Inside the robot's wheel hub, a ring of magnets turns round a stator and drives a small sun gear. This part joins the two and runs on two bearings.

Take the inner end of the gear's teeth as zero, outward positive, in mm. The magnet ring is steel, 83 bore and 88 outside, and ends at -4.5. The bearings, 28 outside and 7 wide each, lie side by side from -22 to -8. The gear has a knurled stub, 19.04 in diameter over the knurl, from -7 to 0.

Keep clear of the windings, which reach -9 at radii of 25 to 36, the stator hub's 37 bore round the bearings, and fixed pins that end at -1.5 at radii of 24 to 32. Planet gears pass from +1 outward.

Peak torque is 7.5 N m at up to 480 rpm, in grease. The magnets must stay 0.5 mm from the stator. We need 600 a year.

What matters is that magnets, bearings and gear share one axis, because the air gap is only 0.5 mm. A turned part allows that: all three seats are cut in one chucking, from 6061-T6 bar, and the back is faced afterwards.

The web is 4.5 mm thick, from -7.5 to -3. It clears both windings and pins by 1.5 mm. A 34 mm sleeve reaches back over the bearings, with 1.5 mm to the stator hub all round.

The magnet ring is bonded on a 3 mm wide spigot with 0.04 mm of play, against a thin outer flange that sets its position. At 7.5 N m the bond sees less than 0.3 MPa. The bearings press into a 27.98 mm seat. The gear's knurled stub presses into a 19 mm bore 7 mm long, where the knurl bites into the softer aluminium and carries the torque.

The part in build123d (millimetres):

```python
"""Rotor disc."""

from build123d import *

ROTOR_Z = -22
YOKE_BORE = 83
YOKE_D = 88
SUN_STUB = 19
SUN_STUB_L = 7
BOND = 0.04
SNUG = 0.02
BEARINGS = {"6003": (17, 22.8, 35, 10), "6001": (12, 17.1, 28, 8), "6902": (15, 19.2, 28, 7), "608": (8, 12.5, 22, 7)}  # bore, inner ring, outside, width; all sealed on both sides


def seat_for(bearing, grip=SNUG):
    return (BEARINGS[bearing][2] - grip) / 2


def outline(points, plane=Plane.XZ):
    """A sketch through points. A third number rounds that corner, or chamfers it if it is negative."""
    with BuildSketch(plane) as sketch:
        with BuildLine():
            Polyline([p[:2] for p in points], close=True)
        make_face()
        for u, v, size in (p for p in points if len(p) > 2):
            corner = sketch.vertices().sort_by_distance((u, v, 0))[0]
            fillet(corner, size) if size > 0 else chamfer(corner, -size)
    return sketch.sketch


YOKE_END = -4.5


def rotor_disc_profile():
    rim, seat, floor = (YOKE_BORE - BOND) / 2, seat_for("6902"), ROTOR_Z + 2 * BEARINGS["6902"][3]
    return ([(17, ROTOR_Z), (17, YOKE_END - 3), (rim, YOKE_END - 3, -0.5), (rim, YOKE_END), (YOKE_D / 2, YOKE_END), (YOKE_D / 2, YOKE_END + 1.5), (14, YOKE_END + 1.5), (14, 0)],
            [(seat, ROTOR_Z, -0.5), (seat, floor), (12, floor), (12, -SUN_STUB_L), (SUN_STUB / 2, -SUN_STUB_L), (SUN_STUB / 2, 0, -0.3)])


outside, inside = rotor_disc_profile()
with BuildPart() as disc:
    revolve(outline(outside + inside[::-1]), Axis.Z)

result = disc.part
```
